If a forklift's lift ever overruns, stops must keep the fork carriage from leaving the top of its rails. One stop sits on each rail and one on each side of the carriage, and they meet end to end. The rail offers a flange edge 19 mm wide, and the carriage a flat steel cheek parallel to it, 7.9 mm away. Each stop must pass the opposite part freely during every lift. With the pump at its relief pressure and no load on the forks, each pair of stops takes 24.8 kN. Four go into a truck, 600 a year.

All four can be the same piece: a length of S355 flat bar, 15.9 × 6.35 mm, sawn to 50 mm and welded on.

The thickness comes from the 7.9 mm gap. At 6.35 mm a stop passes the opposite part with 1.5 mm to spare, yet two stops facing each other still overlap by 4.8 mm. The contact is then 15.9 × 4.8 = 76 mm², and 24.8 kN presses on it with 326 MPa, just under the steel's yield of 355. That will do for a rare overrun.

On the 19 mm flange edge the bar's width leaves 1.6 mm each side for the weld. The 50 mm length is there for the weld too: two side runs with a 1.1 mm throat and one of 4 mm across the far end carry the force at about 143 MPa.

The model, in CadQuery:

```python
"""Carriage stop. Two on the carriage meet two on the inner rails before its middle rollers can run out at the top"""

import cadquery as cq

T6 = 6.35
STOP_LENGTH = 50

width = 15.875
depth = T6
length = STOP_LENGTH

result = cq.Workplane("XY").box(width, depth, length, centered=(True, True, False))
```
